The left side of a drone's electronics bay needs a cover that comes off in the field with everything else in place. From the aircraft's centre and the bay's floor, it spans x = -62 to 94 and closes against a deck whose edge is at y = 24, z = 45 to 48; from x = 96.5 forward the deck is wider, with its edge at y = 29. M3 threads wait at x = ±38, z = 18, behind y = 28. Motor leads leave at the floor between x = 15 and 38, forward and aft, up to 11 mm high. A 1.8 mm antenna lead leaves beside the rear ones, at x = -12, z = 11 to 12. A USB socket faces out at x = 0, z = 21.7. One litre of cooling air a second must enter between x = 94 and a nose whose side, at y = 27, begins at x = 105; a glued mesh keeps drizzle out. Build rate: 150 a year.

This is a thin shell with several openings and almost no load, so I print it in PA12 powder with a 2 mm wall. It stands upright to z = 39 and then leans in to meet the deck's edge with 0.3 mm of play.

Two 3.4 mm holes take the screws from the side. The notches for the motor leads, 35 wide and 13 high, are open at the bottom, so the cover lifts away over leads that stay connected. A 14 x 8 port leaves room for a USB plug's body.

At the front the wall runs on as the intake's frame to x = 108 and laps 3 mm over the nose. Its window of 10.5 x 33 mm passes the litre a second at about 3 m/s. A lip under the deck shuts the gap above it.

The part in FreeCAD (millimetres):

```python
"""Left cover."""

import FreeCAD as App
import Part
from FreeCAD import Vector

SIDES = (1, -1)
M3_FREE = 3.4
PLATE_T = 3
ARM_T = 8
POST_H = 45
ARM_Z = 188
MID_Z = ARM_Z + ARM_T
FLOOR_Z = MID_Z + PLATE_T
BODY_HALF, DECK_HALF, WALL = 30, 24, 2
COVER_X = (-62, 94)
REAR_POST = (-38, 19)
MIDDLE_POST = (38, 19)
PCB_T = 1.6
STACK_GAP = 6
UPPER_GAP = 14
GROMMET_H = 5
ESC_Z = FLOOR_Z + STACK_GAP
GROMMET_Z = ESC_Z + PCB_T + UPPER_GAP
FC_Z = GROMMET_Z + (GROMMET_H - PCB_T) / 2
USB_SIZE = (9, 3.2)
USB_PORT = (14, 8)
INTAKE_L = 10.5
INTAKE_Z = (2.5, 35.5)
INTAKE_POST = 3.5
COVER_SCREW_Z = 18
INTAKE_X = (COVER_X[1], COVER_X[1] + INTAKE_L)
SHOULDER_Z = 39
LEAD_NOTCH = (9, 44, 13)
NOSE_X = (105, 129)


def about(size, middle=0):
    return middle - size / 2, middle + size / 2


def block(x, y, z):
    x, y, z = sorted(x), sorted(y), sorted(z)
    return Part.makeBox(x[1] - x[0], y[1] - y[0], z[1] - z[0], Vector(x[0], y[0], z[0]))


def opening(x, y, z, radius):
    """A block along y with rounded corners; those at z = 0 stay sharp."""
    box = block(x, y, z)
    middle = sum(y) / 2
    corners = [e for e in box.Edges
               if abs(e.CenterOfMass.y - middle) < 0.01 and e.CenterOfMass.z > 0.01]
    return box.makeFillet(radius, corners)


inner, rim, top = BODY_HALF - WALL, DECK_HALF + 0.3, POST_H + PLATE_T - 0.3
section = [(inner, 0), (BODY_HALF, 0), (BODY_HALF, SHOULDER_Z), (rim + 1.2, top), (rim, top), (rim, POST_H - 2), (inner, SHOULDER_Z - 1)]
near, far, high = LEAD_NOTCH
wall, frame = (inner - 1, BODY_HALF), (COVER_X[1], INTAKE_X[1] + INTAKE_POST)

start = COVER_X[0] + 0.3
profile = Part.makePolygon([Vector(start, y, z) for y, z in section + section[:1]])
piece = Part.Face(profile).extrude(Vector(COVER_X[1] - start, 0, 0))

# The intake's frame laps over the nose, and a lip shuts it under the deck. Drops that pass its mesh drain through an opening in the bay's floor
piece = piece.multiFuse([
    block(frame, (inner, BODY_HALF), (0, POST_H - 0.3)),
    block((frame[0], NOSE_X[0] - 0.5), (rim + 1.2, inner), (POST_H - WALL, POST_H - 0.3)),
]).removeSplitter()

cuts = [opening(INTAKE_X, wall, INTAKE_Z, 1.5)]
for x, _ in (REAR_POST, MIDDLE_POST):
    cuts.append(Part.makeCylinder(M3_FREE / 2, wall[1] - wall[0], Vector(x, wall[0], COVER_SCREW_Z), Vector(0, 1, 0)))
# The motor leads leave over the arms' roots
for end in SIDES:
    cuts.append(opening((end * near, end * far), wall, (0, high), 3))
# the flight controller's USB port
cuts.append(opening(about(USB_PORT[0]), wall, about(USB_PORT[1], FC_Z - FLOOR_Z - USB_SIZE[1] / 2), 2.5))

for cutter in cuts:
    piece = piece.cut(cutter)

result = piece.removeSplitter()
Part.show(result)
```
